Where a 5.6 mm encoder lead leaves a servo motor's cover, one piece must seal both the lead and the opening against splashes and oil, at about 107 °C at worst. Centred on the lead, the opening in the flat top is a slot 11.5 x 6 mm; above it a rigid holder, 30 x 10 mm with 3 mm corners, is screwed down on two round feet 5.8 mm across and 22 mm apart, which stop it 1.15 mm above the cover, and in its underside is a conical hole that narrows from 7.7 to 7.1 mm over 5 mm. Two moulded pockets in that underside, 1.6 mm wide and 6.4 mm long across the holder, are centred 5.8 mm to either side of the lead, over the slot's ends. Production is 20,000 a year.

One moulding in nitrile rubber does both jobs and resists oil. About 107 °C is probably too hot for it in long service, so its life there must be tested.

The base is a 1.5 mm gasket with the holder's outline. The feet stop the holder at 1.15 mm, which squeezes it by 23% however hard the screws are turned. Holes of 6 mm let the feet through. Between them and the slot's ends 2.25 mm of rubber is left, and 2 mm along the slot's sides. The holder's flat face presses less of it: 1.4 mm between each pocket and the foot's hole, and 1.15 mm beside the cone. That band is narrow, but unbroken round the slot.

A cone rises 4.8 mm from the base, 8.2 mm across at its foot and 7.6 mm at its top. The holder's hole is 0.5 mm smaller in diameter, so closing the holder presses the cone's wall, 1.0 to 1.3 mm thick, inward on to the lead. The bore is 5.6 mm, the lead's own size, so the bush slides on without force and grips only when the holder is down.

The model, in FreeCAD:

```python
"""Lead bush."""

import FreeCAD as App
import Part
from FreeCAD import Vector

HOLDER_SIZE = (30, 10, 8.7)
HOLDER_R = 3
HOLDER_PITCH = 22
HOLDER_FOOT_D = 5.8
GASKET_T = 1.5
BUSH = (8.2, 5)  # outside of the cone at its foot, and depth of the holder's hole; the cone is 0.2 lower
ENCODER_LEAD_D = 5.6

seal = Part.makeBox(HOLDER_SIZE[0], HOLDER_SIZE[1], GASKET_T,
                    Vector(-HOLDER_SIZE[0] / 2, -HOLDER_SIZE[1] / 2, 0))
corners = [e for e in seal.Edges if abs(e.Length - GASKET_T) < 1e-6]
seal = seal.makeFillet(HOLDER_R, corners)

cone = Part.makeCone(BUSH[0] / 2, BUSH[0] / 2 - 0.3, BUSH[1] - 0.2, Vector(0, 0, GASKET_T))
seal = seal.fuse(cone).removeSplitter()

height = GASKET_T + BUSH[1] + 2
holes = [Part.makeCylinder(ENCODER_LEAD_D / 2, height, Vector(0, 0, -1))]
for x in (-HOLDER_PITCH / 2, HOLDER_PITCH / 2):
    holes.append(Part.makeCylinder(HOLDER_FOOT_D / 2 + 0.1, height, Vector(x, 0, -1)))
seal = seal.cut(holes)

result = seal
Part.show(result)
```
